On the tip of a robot's arm, a finger swings in behind a case and drags it out. This housing carries the finger's spindle.

- Datum: the arm's outer face, against which the housing lies, and its front end.
- The spindle's axis is parallel to the arm, 12 mm out. The spindle is 12 mm thick and runs in two bushes, 14 mm outside and 10 mm long, with flanges at the housing's ends.
- The finger may pull with 220 N, 120 mm inward from the axis.
- A motor plate must be held 15 mm behind the housing, on posts 16 mm above and below the axis.
- Room: 38 mm out from the arm, 23 mm above the axis and 22 mm below it.
- The arm is 6 mm thick.
- 1,000 a year.

Length is what tames the finger's leverage. The pull makes 220 x 0.12 = 26 Nm. In a housing 40 mm long the bushes' middles are 30 mm apart and carry 880 N each, or 7 MPa on 12 x 10 mm.

The block is 24 mm wide, so the axis lies in its middle with 5 mm of wall beside the bore. Its height of 40 mm takes the M3 threads for the motor's posts, and still fits the room.

Four M4 screws pass through the block into the arm, 24 mm apart lengthwise and 22 mm in height. They run just above and below the bore. The pull tries to pry the block off the arm, which loads the two far screws with about 350 N each.

The block is sawn from 40 x 25 mm flat bar of 6061-T6, then milled to 24 mm wide and 40 mm long, with its ends square for the bushes' flanges. One 14 mm bore is reamed right through, so both bushes are in line. It is then drilled, tapped and anodised.

The part in FreeCAD (millimetres):

```python
"""Finger housing.

The origin lies on the spindle's axis, at the housing's front end. z runs forward along the axis,
x points to the arm, whose outer face is at x = 12, and the height lies along y.
"""

import FreeCAD as App
import Part
from FreeCAD import Vector

FINGER_HOUSING = (24, 40, 40)
FINGER_BUSH = (14, 12, 10)
FINGER_HOUSING_HOLES = (24, 22)
FINGER_POSTS = (-16, 16)

SIDES = (1, -1)
UP = Vector(0, 0, 1)
EAST = Vector(1, 0, 0)


def corners(du, dv):
    return [(u * du / 2, v * dv / 2) for u in SIDES for v in SIDES]


PITCH = {3: 0.5, 4: 0.7, 5: 0.8, 6: 1, 8: 1.25, 10: 1.5, 12: 1.75}
CLEARANCE = {3: 3.4, 4: 4.5, 5: 5.5, 6: 6.6, 8: 9, 10: 11, 12: 13.5}


def blind_thread(point, way, d, depth):
    """A blind thread, with the drilled hole and the drill's point under it."""
    core, bottom = d - PITCH[d], depth + 3 * PITCH[d]
    thread = Part.makeCylinder(d / 2, depth, point, way)
    hole = Part.makeCylinder(core / 2, bottom, point, way)
    tip = Part.makeCone(core / 2, 0, 0.3 * core, point + way * bottom, way)
    return thread.multiFuse([hole, tip])


def make_finger_housing():
    width, height, length = FINGER_HOUSING
    housing = Part.makeBox(width, height, length, Vector(-width / 2, -height / 2, -length))
    cuts = [Part.makeCylinder(FINGER_BUSH[0] / 2, length, Vector(0, 0, -length))]
    for u, v in corners(*FINGER_HOUSING_HOLES):
        cuts.append(Part.makeCylinder(CLEARANCE[4] / 2, width, Vector(-width / 2, v, u - length / 2), EAST))
    for y in FINGER_POSTS:
        cuts.append(blind_thread(Vector(0, y, -length), UP, 3, 9))
    return housing.cut(cuts).removeSplitter()


result = make_finger_housing()
Part.show(result)
```
